- Two jaws face each other in a plate gripper and slide apart by 7 mm each; 300 are needed a year.
- Datum: gripper centre; x along the plate, y outward, z from the runner's underside.
- Runner: miniature ball carriage above the jaw, M3 threads at 15 x 10 mm round (0, 25).
- Cam: turns about a vertical axis at x 30, y 0. It is 22 mm wide and 36 mm long with round ends, and reaches from 8 mm below z = 0 to 9 mm above. It pushes the jaw from y 11 to y 18; contact wanders to x 37.
- Finger: a flat steel strip, its inner face at y 40.5, hanging from two M3 screws at x ±4.5. A 1 mm pad on its inner face grips a plate 85.48 mm wide.
- Spring: pulls the jaws together with up to 20 N, along x -20, hooked at y 25.
- Sensor: 8 mm across, at (28, 43), looks down from 1 mm above and must see metal only when the jaw is open.
- Greased cam, room air, thousands of cycles.

Forces are only 20 N, so the neighbours set the shape: a block of 54 x 29.5 x 9.5 mm, milled from 6061-T6 bar. What wears is the face that the cam rubs on. It is bare aluminium and relies on the cam's grease, so its wear has to be tested.

The inner face lies at y = 11, flat against the cam's long side. The block runs on to x = 40, because the contact wanders to 37. The same end serves the sensor, whose middle is at y = 43. With a plate in the grip, a plain outer face would stop near 42.74 + 1 = 43.7, about 0.7 mm past that middle, and the sensor could report an open jaw. From x = 20 to the end, the outer face therefore steps back 3 mm, through the full thickness. The edge under the sensor stands at 37.5 when the jaw is closed and empty, at 40.7 with a plate, 2.3 mm short of the middle, and at 44.5 when open, 1.5 mm past it. The step's inner corner has a radius of 2 mm for the cutter, which ends at x = 22, clear of the sensor's rim at 24.

Four through holes take the runner's screws from below. Two M3 threads in the outer face hold the finger, and one in the left side holds the spring's screw.

Finger and spring threads all lie at mid-thickness, and the step and the other holes run straight through. Turned upside down, the same piece is therefore the opposite jaw, so one program and one stock item cover both.

CAD program (OpenSCAD, mm):

```openscad
/* Jaw. Here z = 0 is its mid-thickness, 4.75 mm below the runner's underside. */

$fn = 96;
eps = 0.01;

JAW_X = [-14, 40];
JAW_Y = [11, 40.5];
JAW_T = 9.5;
JAW_RUNNER_Y = 25;
JAW_RADIUS = 1;
STEP_X = 20;  // from here to the end the outer face stands back
STEP_DEEP = 3;
STEP_RADIUS = 2;  // left by the cutter
FINGER_T = 2.5;
RUNNER_PITCHES = [10, 15];  // along the rail, across it
FINGER_PITCH = 9;
SPRING_GRIP = 9;
SCREW_D = 3;
CLEARANCE = 3.4;

function row(pitch, count = 2, middle = 0) =
    [for (k = [0 : count - 1]) middle + pitch * (k - (count - 1) / 2)];

// A block between these sizes, with its upright corners rounded.
module slab(xs, ys, zs, radius) {
    translate([xs[0], ys[0], zs[0]])
        linear_extrude(zs[1] - zs[0])
            offset(r = radius) offset(delta = -radius)
                square([xs[1] - xs[0], ys[1] - ys[0]]);
}

// A blind thread, down from the face at z = 0.
module tapped(d, length, grip) {
    depth = ceil(length - grip + 0.6 * d);
    translate([0, 0, -depth])
        cylinder(d = d, h = depth + eps);
}

difference() {
    slab(JAW_X, JAW_Y, row(JAW_T), JAW_RADIUS);

    // Step under the sensor, which must not see the jaw while it holds a plate
    slab([STEP_X, JAW_X[1] + 5], [JAW_Y[1] - STEP_DEEP, JAW_Y[1] + 5], row(JAW_T + 2 * eps), STEP_RADIUS);

    // Jaw runner screws
    for (x = row(RUNNER_PITCHES[1]), y = row(RUNNER_PITCHES[0], 2, JAW_RUNNER_Y))
        translate([x, y, 0])
            cylinder(d = CLEARANCE, h = JAW_T + 2 * eps, center = true);

    // Finger screws
    for (x = row(FINGER_PITCH))
        translate([x, JAW_Y[1], 0])
            rotate([-90, 0, 0])
                tapped(SCREW_D, 8, FINGER_T);

    // Spring screw
    translate([JAW_X[0], JAW_RUNNER_Y, 0])
        rotate([0, -90, 0])
            tapped(SCREW_D, 16, SPRING_GRIP);
}
```
